In each leg of a toy robot, a link behind the knee keeps the shin nearly upright while the thigh swings. It hangs from a fixed 5 mm steel rod and holds a parallel 3 mm steel pin 57.1 mm below. The pin crosses a slot in the shin that is 16.6 mm wide, with 5 mm free behind the pin's axis; nothing else fixes the link sideways. The link swings about 16° each way and carries up to 30 N, in pull or push. It must turn freely, with little play, in a dry room and without service. We need 200,000 a year.

The link slides on steel without service, so I mould it in acetal, parted in its middle plane. The eyes are bored 5.1 and 3.1 mm, which leaves 0.1 mm of play.

Only the shin's slot can locate the link sideways. The lower eye is therefore 16 mm wide, with 0.3 mm free on each side, and this length also keeps the link square on its thin pin. The upper eye is 7.4 mm wide and free to find its place along the rod. The lower eye's 7.4 mm outside diameter clears the slot's rear wall by 1.3 mm.

The bar is 3.6 mm deep and 7 mm wide, and widens toward the lower eye. It bows 3.2 mm off the line between the pins. At 30 N the bow adds 30 × 3.2/15.1 = 6.4 MPa of bending to 1.2 MPa of direct stress, far below what acetal bears. The bores have lead-ins at both ends, so rod and pin enter easily.

The model, in build123d:

```python
"""Knee link, laid flat: the rod's axis is at the origin, X runs down to the pin, Y to the rear, and Z along rod and pin."""

import math
from build123d import *

DRAFT = 1
BELOW, ABOVE = -4, 50  # a slab's heights, where none are given
LEAD_IN = 0.4
KNEE_AT = (-2, -60)  # from the hip
ROD_AT = (15, -7)
ROD_D = 5
KNEE_PIN = (20, -4)  # from the knee
LINK_PIN_D = 3
EYE_PLAY = 0.1
KNEE_LINK_W, LINK_T, ROD_EYE, PIN_EYE = 16, 5, 9, 7.4


def tan(angle):
    return math.tan(math.radians(angle))


def polar(radius, angle, centre=(0, 0)):
    return centre[0] + radius * math.cos(math.radians(angle)), centre[1] + radius * math.sin(math.radians(angle))


def bearing(a, b):
    """The angle of the line from a to b."""
    return math.degrees(math.atan2(b[1] - a[1], b[0] - a[0]))


def outline(corners, grow=0.0, z=0.0):
    """The closed wire round corners (x, y, radius), grown outward."""
    points = [Vector(c[0], c[1], z) for c in corners]
    pairs = list(zip(points, points[1:] + points[:1]))
    sense = math.copysign(1, sum(a.cross(b).Z for a, b in pairs))
    ways = [(b - a).normalized() for a, b in pairs]
    turns = [math.atan2(ways[k - 1].cross(w).Z, ways[k - 1].dot(w)) * sense for k, w in enumerate(ways)]
    legs = [c[2] * abs(math.tan(t / 2)) for c, t in zip(corners, turns)]
    room = [min(1, 0.9 * (b - a).length / (legs[k] + legs[(k + 1) % len(legs)] + 1e-9)) for k, (a, b) in enumerate(pairs)]
    ends = []
    for k, point in enumerate(points):
        before, after, half = ways[k - 1], ways[k], turns[k] / 2
        out = (before + after).cross(Vector(0, 0, sense)).normalized()
        point += out * (grow / math.cos(half))
        if not corners[k][2] or abs(half) < 1e-3:
            ends.append([point])
            continue
        r = max(corners[k][2] * min(room[k - 1], room[k]) + math.copysign(1, half) * grow, 0.2)
        leg = r * abs(math.tan(half))
        ends.append([point - before * leg, point - out * math.copysign(r / math.cos(half) - r, half), point + after * leg])
    edges = []
    for here, following in zip(ends, ends[1:] + ends[:1]):
        edges += [Edge.make_three_point_arc(*here)] if len(here) == 3 else []
        edges.append(Edge.make_line(here[-1], following[0]))
    return Wire(edges)


def slab(corners, z0=BELOW, z1=ABOVE, draft=DRAFT, grow=0.0, true_at=None):
    """The outline raised from z0 to z1. It narrows upward by the draft, and has its sizes at the height true_at (z0 if left out)."""
    if not draft:
        return Solid.extrude(Face(outline(corners, grow, z0)), (0, 0, z1 - z0))
    true_at = z0 if true_at is None else true_at
    low, high = (outline(corners, grow - (z - true_at) * tan(draft), z) for z in (z0, z1))
    if any(r for _, _, r in corners):
        return Solid.make_loft([low, high], ruled=True)
    sides = [Face(Wire.make_polygon([a @ 0, a @ 1, b @ 1, b @ 0])) for a, b in zip(low.edges(), high.edges())]
    return Solid(Shell([Face(low), *sides, Face(high)])).fix()


def pin(at, d, z0, z1, draft=0.0):
    """A round of diameter d at z0 that narrows toward z1 by the draft."""
    plane = Plane((at[0], at[1], z0), z_dir=(0, 0, z1 - z0))
    if not draft:
        return Solid.make_cylinder(d / 2, abs(z1 - z0), plane)
    return Solid.make_cone(d / 2, d / 2 - abs(z1 - z0) * tan(draft), abs(z1 - z0), plane)


def turned(profile, at=(0, 0)):
    """A solid of revolution about Z from (radius, height) points, closed along the axis."""
    points = [(0, profile[0][1]), *profile, (0, profile[-1][1])]
    face = Face(Wire.make_polygon([(r, 0, z) for r, z in points]))
    return Pos(*at) * Solid.revolve(face, 360, Axis.Z)


def bore(at, d, mouth, floor, lead=LEAD_IN):
    """A hole with a lead-in at its mouth."""
    way = math.copysign(1, floor - mouth)
    return turned([(d / 2 + lead + 0.1, mouth - 0.1 * way), (d / 2, mouth + lead * way), (d / 2, floor)], at)


def strip(a, b, width, r=0):
    """Corners of a bar from a to b."""
    angle = bearing(a, b)
    return [(*polar(width / 2, angle + turn, end), r) for end, turn in ((a, 90), (a, -90), (b, -90), (b, 90))]


def slot(a, b, width):
    """Corners of a round-ended slot whose end centres are a and b."""
    angle = bearing(a, b)
    return strip(polar(-width / 2, angle, a), polar(width / 2, angle, b), width, width / 2)


def swung(point, angle, origin=(0, 0)):
    """A point of a link that stands at origin and is turned by the angle."""
    return polar(math.hypot(*point), bearing((0, 0), point) + angle, origin)


KNEE_LINK_L = math.dist(ROD_AT, swung(KNEE_PIN, 0, KNEE_AT))


def link(path, eyes, bar=3.6):
    """A flat link along X, drawn about its middle; eyes are (x, pin, outside, width)."""
    with BuildPart() as half:
        add([slab(slot(a, b, bar), 0, width / 2) for a, b, width in path] + [pin((x, 0), d, 0, width / 2, DRAFT) for x, _, d, width in eyes])
        add([bore((x, 0), d + EYE_PLAY, width / 2, -1, d / 8) for x, d, _, width in eyes], mode=Mode.SUBTRACT)
    with BuildPart() as piece:
        add([half.part, half.part.mirror(Plane.XY)])
    return piece.part


end, bow = KNEE_LINK_L, -3.2
path = [((0, 0), (end - 18, bow), LINK_T + 2), ((end - 18, bow), (end - 10, bow + 0.8), KNEE_LINK_W - 0.4), ((end - 10, bow + 0.8), (end, 1.5), KNEE_LINK_W - 0.2)]

result = link(path, [(0, ROD_D, ROD_EYE, LINK_T + 2.4), (end, LINK_PIN_D, PIN_EYE, KNEE_LINK_W)])
```
